If the control fails, a lug on the robot's turret must be caught 158 degrees either way from straight ahead. Design the piece that carries the two buffers.

Datum is the centre of a milled seat on the iron base, 185.6 mm behind the turning axis. x points to the axis, y across, z up. The seat is 56 mm in x and 132 mm in y, with about 23 mm of iron below it for holes.

The buffers are bought: 50 mm across, 30 mm high, with an M10 stud 10 mm long. Their backs sit at x 0, y ±21.1, z 48. Each faces outward, turned 22 degrees from y toward the axis, so that the lug meets it squarely. Reckon with a blow of 55 kN. The turret sweeps past, so your piece itself must stay below z 72 and at least 160 mm from the axis. 400 a year.

The buffers' two directions set the form: a wedge that narrows toward the axis, with a seat square to each blow, on a foot 112 mm wide and 22 mm thick. It is milled from C45 bar in one piece. A weld would sit just where the bending is greatest.

The wedge is 48 mm deep, and about 57 mm wide at the rear and 26 mm at the front. The buffer pushes 26 mm above the foot, which gives roughly 150 MPa at the wedge's root, well under the steel's yield.

Two 12 mm dowels carry the push into the base: 55 kN over 2 × 113 mm² is 243 MPa on average, before counting friction under the two M12 screws. The blow also passes 7.9 mm beside the block's centre. With the dowels 32 mm apart, that twist brings the one on the struck side to about 35 kN, or 309 MPa. Unhardened pins, such as ISO 2338, would yield at that, so the dowels must be hardened. Both dowels must share it, so both holes are round and closely placed, with no slot. The screws stand outside the wedge, 84 mm apart, where they best resist tipping. Their heads are sunk 12 mm. The block is 70 mm high.

The model, in CadQuery:

```python
"""Stop block."""

import math
import cadquery as cq

J1_LIMIT = 155
OVERRUN = 3  # degrees from the control's limit, on either side, to the buffer
PITCH = {10: 1.5}
CLEARANCE = {12: 13.5}
COUNTERBORE = {12: 20}
DRILL_POINT = 0.3  # length of a 118 degree point, in diameters


def spun(profile, plane):
    """A solid of revolution about the plane's normal, from points (diameter, z)."""
    solid = (
        cq.Workplane("XZ")
        .polyline([(d / 2, z) for d, z in profile])
        .close()
        .revolve(360, (0, 0, 0), (0, 1, 0))
    )
    return cq.Workplane(obj=solid.val().moved(plane.location))


def drilled(plane, size, depth, core, end):
    """A reamed or tapped hole below the plane, with the deeper core drill and its point."""
    profile = [(0, 0), (size, 0), (size, -depth), (core, -depth), (core, -end), (0, -end - DRILL_POINT * core)]
    return spun(profile, plane)


LARGE_BUFFER = (50, 30, 10)
J1_LUG_AT, J1_LUG_HALF, STOP_ANGLE = 180, 20, math.radians(180 - J1_LIMIT - OVERRUN)
STOP_SEAT_Y = J1_LUG_AT * math.sin(STOP_ANGLE) - (J1_LUG_HALF + LARGE_BUFFER[1]) * math.cos(STOP_ANGLE)
STOP_BLOCK, STOP_FOOT, BUFFER_Z = (50, 112, 70), 22, 48
STOP_BOLTS = ((0, -42), (0, 42))
STOP_DOWELS = ((0, -16), (0, 16))
STOP_WEDGE = [
    (x, side * (STOP_SEAT_Y - (x * math.sin(STOP_ANGLE) + 5) / math.cos(STOP_ANGLE)))
    for x, side in ((19, -1), (19, 1), (-19, 1), (-19, -1))
]

stop = (
    cq.Workplane("XY")
    .box(*STOP_BLOCK[:2], STOP_FOOT, centered=(True, True, False))
    .edges("|Z")
    .fillet(5)
)
wedge = (
    cq.Workplane("XY", origin=(0, 0, STOP_FOOT))
    .polyline(STOP_WEDGE)
    .close()
    .offset2D(5, "arc")
    .extrude(STOP_BLOCK[2] - STOP_FOOT)
)
bolts = (
    cq.Workplane("XY").pushPoints(STOP_BOLTS).circle(CLEARANCE[12] / 2).extrude(10)
    .union(
        cq.Workplane("XY", origin=(0, 0, 10))
        .pushPoints(STOP_BOLTS)
        .circle(COUNTERBORE[12] / 2)
        .extrude(STOP_FOOT - 10)
    )
)
stop = stop.union(wedge).cut(bolts)

for x, y in STOP_DOWELS:
    face = cq.Plane(origin=(x, y, 0), xDir=(1, 0, 0), normal=(0, 0, -1))
    stop = stop.cut(drilled(face, 12, 13, 11.8, 14.5))

stud = LARGE_BUFFER[2]
thread = math.ceil(stud + 2 * PITCH[stud])
for side in (-1, 1):
    face = cq.Plane(
        origin=(0, side * STOP_SEAT_Y, BUFFER_Z),
        xDir=(0, 0, 1),
        normal=(math.sin(STOP_ANGLE), side * math.cos(STOP_ANGLE), 0),
    )
    stop = stop.cut(drilled(face, stud, thread, stud - PITCH[stud], math.ceil(thread + 2.5 * PITCH[stud])))

result = stop
```
